At the top of a pruning robot's mast a chainsaw tilts through 90 degrees. This cover shields the tilting hub and carries a camera. Datum: the tilt axis; x right, y up, z toward the saw, in mm.

- It rests on two 17 mm spacers that end at z = 80, at (128, −36) and (75, −4), held by M5 screws.
- The second spacer is also the tilt stop. Its blow puts about 640 N on the cover, in its own plane.
- Camera: 26 square, centred on x = 111, from y = 12 upward, with its lead leaving below. It stands through the cover's plane.
- Its bracket, 3 mm sheet, lies on the cover's front, with M4 screws at (80, 28) and (62, 60).
- The saw's back turns at z = 90. One of its supports sweeps the upper left, from 66 to 157 degrees, no nearer the axis than 91.
- Two a year, outdoors.

The cover works as a shield and as a tie between the two spacers, so that both resist the tilt stop's blow. A flat plate does both: 6061-T6, 4.76 mm thick, laser-cut, tumbled and anodised. The M5 screw presses on its hole with 640 ÷ (5 × 4.76) = 27 MPa. The front face is at z = 84.8, which leaves room for the bracket before the saw.

The outline follows what moves around it. The top edge is at y = 72, and its left corner is 79 mm from the axis, inside the support's 91 mm. The upper right is cut away from x = 96 and y = −20. That clears the camera by 2 mm at its side and leaves 32 mm below it for the lead to bend.

The bracket's two holes are tapped M4 in the plate itself, so no nuts stand out toward the hub. Six more M4 holes are spare fixings.

The model, in OpenSCAD:

```openscad
// Head cover. x and y count from the tilt axis; z counts from the cover's back, which stands at the brief's z = 80.

$fn = 96;

THIN = 4.76;
CLEAR_5 = 5.5;
HEAD_LEFT = -63;
HEAD_RIGHT = 140;
HEAD_LOW = -70;
HEAD_TOP = 72;
COVER_SCREWS = [[128, -36], [75, -4]];
BLANKING_SCREWS = [[-10, 62], [16, 62], [-36, -35], [-55, -48], [-55, -62], [132, -62]];  // in the cover's spare fixing holes
CAMERA_AT = [111, 12];
CAMERA_W = 26;
CAMERA_BRACKET_SCREWS = [[80, 28], [62, 60]];

// A polygon with rounded corners, inner and outer.
module outline(points, radius) {
    offset(r = -radius)
        offset(r = 2 * radius)
            offset(delta = -radius)
                polygon(points);
}

// Round holes, to be cut from a profile.
module holes(d, points) {
    for (p = points)
        translate(p)
            circle(d = d);
}

x = CAMERA_AT[0] - CAMERA_W / 2 - 2;
y = CAMERA_AT[1] - 32;

linear_extrude(height = THIN)
    difference() {
        outline([
            [HEAD_LEFT, HEAD_LOW],
            [HEAD_RIGHT, HEAD_LOW],
            [HEAD_RIGHT, y],
            [x, y],
            [x, HEAD_TOP],
            [-32, HEAD_TOP],
            [-32, -25],
            [HEAD_LEFT, -45]
        ], 3);
        holes(CLEAR_5, COVER_SCREWS);
        holes(4, concat(CAMERA_BRACKET_SCREWS, BLANKING_SCREWS));
    }
```
